A rotary actuator needs 24 of these a year: a piston at each end and a rack between them. It slides 28.3 mm in a 25 mm bore, 14.7 mm at most from centre, and drives a pinion of module 1.5 with 24 teeth whose axis passes 26.5 mm from the bore's. The bore is open to the pinion over the middle 37 mm, and no seal may reach that opening. Air at up to 0.7 MPa pushes either end with 344 N. At the end of travel one face lands on a 12 mm steel nose set 5 mm off centre, and a hard stop puts about 1.2 kN on the teeth. A 10 x 3 mm magnet must face a switch opposite the teeth. During assembly the piece has to be held square from its other end. Keep it under 115 mm long.

The teeth and the stop face take the knocks, so this is C45 steel: turned to 24.6 mm, then milled and toothed.

The length follows from the opening in the bore. Lip seal grooves sit 47.5 mm from the middle; at full travel their inner edges are still 30.8 mm away, clear of the opening's 18.5 mm. Grooves for guide rings lie just inside them and keep steel off the bore.

A 62 mm flat carries 12 tooth gaps. The teeth are at least 14.3 mm wide, so 1.2 kN gives 1,200 / (14.3 x 1.5 x 0.48) = 117 MPa at the root, comfortable for C45.

Opposite, a second flat with a shallow 10.1 mm seat takes the magnet. It stands free there, because steel walls around it would short its field. A 14 x 4 mm slot in one end lets a gauge hold the rack square while the pinion goes in. The other end stays plain for the stop nose.

The model, in OpenSCAD:

```openscad
// Rack piston. Along z, its stop face at the top, its teeth toward +y.

$fn = 96;
eps = 0.01;

RACK_Y = 26.5;
MODULE = 1.5;
TEETH = 24;
PRESSURE_ANGLE = 20;
BACKLASH = 0.08;
PITCH_R = MODULE * TEETH / 2;
TOOTH_PITCH = MODULE * PI;
RACK_D = 24.6;
RACK_L = 104;
RACK_GAPS = 12;
RACK_FLAT_L = 62;
RACK_CHAMFER = 0.8;
RACK_PITCH_LINE = RACK_Y - PITCH_R;
LIP_SEAL_X = 47.5;
LIP_GROOVE_W = 4;
LIP_GROOVE_D = 19;
WEAR_RING_X = 41;
WEAR_GROOVE_W = 4;
WEAR_GROOVE_D = 22;
GAUGE_SLOT = [14, 4, 3];  // in the end opposite the stop face: a setting gauge holds the rack square and at its depth while the pinion goes in
MAGNET_FLAT_L = 30;
MAGNET_FLAT_Y = 8.5;
MAGNET_SEAT = [10.1, 0.3];

// A body of revolution about z through [diameter, z].
module turned(profile) {
    rotate_extrude()
        polygon([for (p = profile) [p[0] / 2, p[1]]]);
}

// Profile points of a square groove about z, rising.
function groove(d_from, d_to, z, width) = [
    [d_from, z - width / 2], [d_to, z - width / 2],
    [d_to, z + width / 2], [d_from, z + width / 2]
];

// Profile points of an outside diameter with both edges broken.
function rim(d, z0, z1, edge, between = []) = concat(
    [[d - 2 * edge, z0], [d, z0 + edge]],
    between,
    [[d, z1 - edge], [d - 2 * edge, z1]]
);

RACK_GROOVES = [
    [-LIP_SEAL_X, LIP_GROOVE_D, LIP_GROOVE_W],
    [-WEAR_RING_X, WEAR_GROOVE_D, WEAR_GROOVE_W],
    [WEAR_RING_X, WEAR_GROOVE_D, WEAR_GROOVE_W],
    [LIP_SEAL_X, LIP_GROOVE_D, LIP_GROOVE_W]
];

slope = tan(PRESSURE_ANGLE);
half = TOOTH_PITCH / 4 + BACKLASH / 2;
root = RACK_PITCH_LINE - 1.25 * MODULE;
tip = RACK_PITCH_LINE + MODULE;

module body() {
    grooves = [for (g = RACK_GROOVES) each groove(RACK_D, g[1], g[0], g[2])];
    turned(concat(
        [[0, -RACK_L / 2]],
        rim(RACK_D, -RACK_L / 2, RACK_L / 2, RACK_CHAMFER, grooves),
        [[0, RACK_L / 2]]
    ));
}

module gauge_slot() {
    translate([0, 0, -RACK_L / 2 - eps])
        linear_extrude(GAUGE_SLOT[2] + eps)
            hull()
                for (side = [-1, 1])
                    translate([side * (GAUGE_SLOT[0] - GAUGE_SLOT[1]) / 2, 0])
                        circle(d = GAUGE_SLOT[1]);
}

// The space between two teeth, y across the rack and z along it.
module tooth_gap() {
    root_half = half - 1.25 * MODULE * slope;
    top_half = half + (MODULE + eps) * slope;
    rotate([90, 0, 90])
        linear_extrude(2 * RACK_D, center = true)
            polygon([
                [root, -root_half], [tip + eps, -top_half],
                [tip + eps, top_half], [root, root_half]
            ]);
}

difference() {
    body();
    gauge_slot();

    translate([-RACK_D / 2, tip, -RACK_FLAT_L / 2])
        cube([RACK_D, RACK_D, RACK_FLAT_L]);
    for (i = [0 : RACK_GAPS - 1])
        translate([0, 0, (i - (RACK_GAPS - 1) / 2) * TOOTH_PITCH])
            tooth_gap();

    translate([-RACK_D / 2, -MAGNET_FLAT_Y - RACK_D, -MAGNET_FLAT_L / 2])
        cube([RACK_D, RACK_D, MAGNET_FLAT_L]);
    translate([0, -MAGNET_FLAT_Y + MAGNET_SEAT[1], 0])
        rotate([90, 0, 0])
            cylinder(d = MAGNET_SEAT[0], h = MAGNET_SEAT[1] + eps);
}
```
